Ten a year of this part hold a cold-water tank above and a hot one below, inside a ward robot. With x from the centreline and y running back from a line 17 mm ahead of the cold tank, it rests on two uprights' flanges, from x = 100 to 146 on both sides, with M4 screws from below at (±137, 40) and (±137, 116). The cold tank's M4 studs stand at (±78, 36) and (±78, 108) and carry 35 N; the hot tank hangs by M4 screws at (35.3, 137.3), (-55.3, 137.3) and (-10, 28), with 20 N. Hosed pipes of 12 mm pass at (20, 110), (-40, 113) and (-75, 72), a 9 mm elbow drops at (48, 112) and turns forward just below this part, and a thermostat 17 mm wide with screws 24 mm apart in y hangs at (76, 72). Space ends at y = 14, where the taps' back nuts stand at x = ±48, and at y = 148.

Everything here meets the shelf at right angles, so one flat laser-cut plate does the job without a bend. It is 3 mm aluminium, 292 x 129 mm, and its width covers both flanges.

The elbow is welded to its tank, so it can't be threaded through a hole. A 16 mm slot open to the front lets the tank come down with it in place. That slot leaves the weakest section, a strip 26 mm wide behind its end. The loads bend it with about 0.85 N m; over 26 x 3² / 6 = 39 mm³ that is 22 MPa, far below the sheet's yield.

The pipes get 18 mm holes, which clear hose and all. A 36 x 20 mm slot takes the thermostat with its nuts. The 5.4 mm holes hold M4 clinch nuts, since the upper side is out of reach once the tank is on. Three windows with 10 mm corners save weight.

The part in CadQuery (millimetres):

```python
"""Shelf."""

import math
import cadquery as cq

SHEET = 3  # aluminium plate
CLEAR = {3: 3.4, 4: 4.5, 5: 5.5, 6: 6.6, 8: 8.4}  # ISO 273 clearance holes
TAP_X = 48
SHELF_X, SHELF_FRONT, SHELF_BACK, SHELF_CLINCH = 146, 17, 146, 5.4
SHELF_SCREWS = [(s * 137, y) for s in (1, -1) for y in (40, 116)]  # from below, beside the uprights
COLD_D = 110
COLD_Y = SHELF_FRONT + COLD_D / 2
COLD_FEET = [(s * 78, y) for s in (1, -1) for y in (36, 108)]
COLD_SENSOR = (76, COLD_Y)  # the cold thermostat, under the tank's floor
FEED = (20, 110)
VENT = (-40, 113)
OVERFLOW = (-75, COLD_Y)
ELBOW_Y = 112
HOT_AT = (-10, 92)
HANGER_R = 64
THERMOSTAT_PITCH = 24


def polar(radius, angles, centre=(0, 0)):
    return [(centre[0] + radius * math.cos(math.radians(a)), centre[1] + radius * math.sin(math.radians(a))) for a in angles]


def pierce(d, spots):
    """Round holes through the sheet, as a cutter."""
    return cq.Workplane("XY").pushPoints(spots).circle(d / 2).extrude(SHEET)


COLD_PORTS = [FEED, VENT, OVERFLOW, (TAP_X, ELBOW_Y)]
HANGERS = polar(HANGER_R, (45, 135, 270), HOT_AT)


def sensor_slot(centre, rotation=0):
    """Room for a thermostat and its nuts, as a cutter."""
    return cq.Workplane("XY").center(*centre).slot2D(THERMOSTAT_PITCH + 12, 20, rotation).extrude(SHEET)


def elbow_slot(front):
    """The cold elbow's way, open to the front, as a cutter."""
    return cq.Workplane("XY").center(TAP_X, front).slot2D(2 * (ELBOW_Y - front) + 16, 16, 90).extrude(SHEET)


def window(width, height, spots):
    """Rounded openings through the sheet, as a cutter."""
    return cq.Workplane("XY").pushPoints(spots).rect(width, height).extrude(SHEET).edges("|Z").fillet(10)


shelf = (
    cq.Workplane("XY")
    .box(2 * SHELF_X, SHELF_BACK - SHELF_FRONT, SHEET, centered=(True, False, False))
    .translate((0, SHELF_FRONT, 0))
    .edges("|Z")
    .fillet(3)
    .cut(elbow_slot(SHELF_FRONT))
    .cut(sensor_slot(COLD_SENSOR, 90))
    .cut(pierce(18, COLD_PORTS[:3]))
    .cut(pierce(CLEAR[4], COLD_FEET + HANGERS))
    .cut(pierce(SHELF_CLINCH, SHELF_SCREWS))
    .cut(window(84, 52, [(-14, 70)]))
    .cut(window(30, 56, [(s * 124, 78) for s in (1, -1)]))
)

result = shelf
```
